The starter culture enters a bioreactor by a hose on top of its filling cap. This nipple connects the hose to the cap and stays on it for good.

- The cap's top is 5.5 mm thick, with a 6 mm hole through its middle. Take the cap's upper face as datum.
- The hose is silicone, 4.8 mm bore and 8 mm outside. It is pushed on by hand, without a clip, and must not slip off.
- Vessel pressure reaches 0.5 bar, which pushes the hose off with 0.05 × π/4 × 6.2² = 1.5 N where it is stretched to 6.2 mm.
- The joint with the cap must be tight without a seal that could wear.
- The starter culture runs through it, and it is sterilised in steam at 121 °C.
- 150 a year are needed.

A permanent, tight joint without a seal means a weld, so the nipple is 316L, which welds well and suits culture and steam. It is turned from bar.

A 5.9 mm spigot, 5.5 mm long, fills the cap's hole and ends flush inside. The 9 mm collar above it lands on the cap, which sets the height and gives the weld an edge to run round.

The tip is 4.6 mm and enters the 4.8 mm hose freely. It widens to a 6.2 mm crest that stretches the hose by 29%. Behind the crest the stem drops to 5.4 mm for 6 mm, so the hose closes in behind a square edge and holds without a clip. Below that the stem is 6.2 mm again, down to the collar.

The 3.5 mm bore leaves 0.95 mm of wall at the 5.4 mm stem. It is 47.5 mm long, nearly 14 diameters, so it is drilled from both ends to keep it central.

CAD program (CadQuery, mm):

```python
"""Inoculation nipple."""

import cadquery as cq

NIPPLE_BORE = 3.5
BARB_D, BARB_STEM, BARB_L = 6.2, 5.4, 6  # for silicone hose of 4.8 bore
CAP_H = 19
CAP_DEEP = 13.5
RISER_D, RISER_H, RISER_COLLAR = 6, 42, 11

neck = RISER_H - 2 * BARB_L
spigot, floor = RISER_D - 0.1, CAP_DEEP - CAP_H

nipple = (
    cq.Workplane("XZ")
    .polyline([
        (NIPPLE_BORE / 2, floor),
        (spigot / 2, floor),
        (spigot / 2, 0),
        (9 / 2, 0),
        (9 / 2, RISER_COLLAR - 1.4),
        (BARB_D / 2, RISER_COLLAR),
        (BARB_D / 2, neck),
        (BARB_STEM / 2, neck),
        (BARB_STEM / 2, RISER_H - BARB_L),
        (BARB_D / 2, RISER_H - BARB_L),
        (BARB_D / 2, RISER_H - BARB_L + 1),
        (4.6 / 2, RISER_H),
        (NIPPLE_BORE / 2, RISER_H),
    ])
    .close()
    .revolve(360, (0, 0), (0, 1))
)

result = nipple
```
